- A hoist's travel is stopped near each end of its girder by a magnetic switch. This part holds the magnet that trips it.
- It stands on the outside of the girder's web, which is 6 mm thick.
- The switch passes with its face 74 mm from the web. It responds up to 30 mm, and the hoist can shift sideways by 2 mm.
- The magnet is a disc, Ø40 × 14 mm, held by one central M8 screw that reaches 15 mm beyond its back.
- Apart from the magnet's weight of 60 g there is no load.
- Dry hall with dust; the girder is painted.
- Each crane has two, which makes 600 a year.

On the web itself the magnet would be 74 − 14 = 60 mm from the switch, twice its range. A boss 37 mm high brings that down to 23 mm. With 2 mm of sideways shift the gap stays between 21 and 25 mm, within range and clear of contact.

A slice of round bar is enough: Ø50, sawn from S235, which welds readily to the web and is painted with the girder. The magnet rests on it with its whole back, with 5 mm to spare all round.

The M8 thread is in the boss because the web, at 6 mm, is thinner than the screw's diameter. It is 18 mm deep for the screw's 15 mm, and the drilled hole goes on to about 22 mm so that the tap has room. It stays blind, so the web isn't pierced.

CAD program (CadQuery, mm):

```python
"""Magnet boss."""

import cadquery as cq

MAGNET_BOSS = (50, 37)
MAGNET_TAP_L = 18
PITCHES = {4: 0.7, 5: 0.8, 6: 1, 8: 1.25, 10: 1.5, 12: 1.75, 16: 2, 20: 2.5, 24: 3, 30: 3.5, 48: 5}


def tap_drill(thread, pitch=None):
    return round(thread - (pitch or PITCHES[thread]) + 0.01, 1)


def tap_blind(body, d, depth):
    """Tapped hole in the middle of the top. It has the thread's major diameter."""
    return (
        body.faces(">Z").workplane(origin=(0, 0, 0))
        .hole(d, depth)
        .faces(">Z").workplane(origin=(0, 0, 0))
        .hole(tap_drill(d), depth + 3 * PITCHES[d])
    )


d, height = MAGNET_BOSS
part = cq.Workplane("XY").circle(d / 2).extrude(height)
part = tap_blind(part, 8, MAGNET_TAP_L)

result = part
```
